- Stops an encoder's body from turning, while letting it follow small errors of the shaft it rides on.
- Datum: shaft axis.
- Fixed side: two M3 screws at (0, ±30), on pads 7 wide.
- Encoder side: two M3 screws at (±19, 0), on bosses 7 across.
- The encoder's hub, 18 across, turns through the middle.
- The shaft may stand or run up to 0.1 mm off centre, in any direction. Side force on the encoder's bearings should then stay under 15 N. It must also give a little along the shaft.
- In turning it should be as stiff as possible, since any twist is a position error.
- 3,000 rpm, dry, up to 100 °C. 3,000 a year.

Twist pulls the screws round the axis, while run-out pushes them toward it. A beam set square to the radius is stiff to the first and soft to the second. So the part is a flat plate with a slender beam along each edge and a screw lug in the middle of each beam. One pair of beams gives in x, the other in y.

The beams are 1 wide in strip 0.3 thick. Each lug splits its beam into two free lengths, about 16 mm for the encoder's pair and 13 for the fixed pair. Four lengths at 12EI/l³ give about 55 and 100 N/mm, so 0.1 mm costs at most 10 N.

Run-out bends the beams once a turn, so they must resist fatigue, not just stay elastic. At 0.1 mm the 13 mm lengths see 3Ewδ/l², with w the beam's width: about 340 MPa each way, right at their cut edges. Full-hard 301 strip endures about 500 MPa if its edges are clean, but the heated, rough edge that a laser leaves can use up that margin. So the part is to be etched, which leaves no burr or heated edge and needs only a film as its tool. The lugs blend into the beams with 0.8 radii. The 21 mm hole clears the hub by 1.5 all round.

The model, in CadQuery:

```python
"""Flexure. Stiff in turning; one pair of beams gives in x at 55 N/mm, the other in y at 100 N/mm, and both along the shaft"""

import math
import cadquery as cq

RING_SCREW_R, ENCODER_SCREW_R = 30, 19
FLEXURE_BORE, FLEXURE_T, FLEXURE_LUG_R, FLEXURE_BEAM_W, FLEXURE_SLOT_W, FLEXURE_POST_W = 21, 0.3, 3.5, 1, 4, 3


def flexure_plate():
    """A stiff plate with a slender beam along each edge, and a lug in the middle of each beam."""
    wide, long, w = 2 * ENCODER_SCREW_R + FLEXURE_BEAM_W, 2 * RING_SCREW_R + FLEXURE_BEAM_W, FLEXURE_SLOT_W
    lugs = [(0, RING_SCREW_R), (0, -RING_SCREW_R), (ENCODER_SCREW_R, 0), (-ENCODER_SCREW_R, 0)]
    side_slots = (
        cq.Workplane("XY")
        .rarray(wide - 2 * FLEXURE_BEAM_W - w, 1, 2, 1)
        .rect(w, long - 2 * (FLEXURE_BEAM_W + w + 2 * FLEXURE_POST_W))
        .extrude(FLEXURE_T)
        .edges("|Z")
        .fillet(1)
    )
    end_slots = (
        cq.Workplane("XY")
        .rarray(1, long - 2 * FLEXURE_BEAM_W - w, 1, 2)
        .rect(wide - 2 * FLEXURE_POST_W, w)
        .extrude(FLEXURE_T)
        .edges("|Z")
        .fillet(1)
    )

    def lug_corner(edge):
        c = edge.Center()
        on_lug = any(abs(math.dist((c.x, c.y), lug) - FLEXURE_LUG_R) < 0.01 for lug in lugs)
        return on_lug and min(abs(c.x), abs(c.y)) > 1

    return (
        cq.Workplane("XY")
        .rect(wide, long)
        .extrude(FLEXURE_T)
        .edges("|Z")
        .fillet(1)
        .cut(side_slots)
        .cut(end_slots)
        .union(cq.Workplane("XY").pushPoints(lugs).circle(FLEXURE_LUG_R).extrude(FLEXURE_T))
        .edges("|Z")
        .filter(lug_corner)
        .fillet(0.8)
        .cut(cq.Workplane("XY").pushPoints(lugs).circle(1.6).extrude(FLEXURE_T))
        .cut(cq.Workplane("XY").circle(FLEXURE_BORE / 2).extrude(FLEXURE_T))
    )


result = flexure_plate()
```
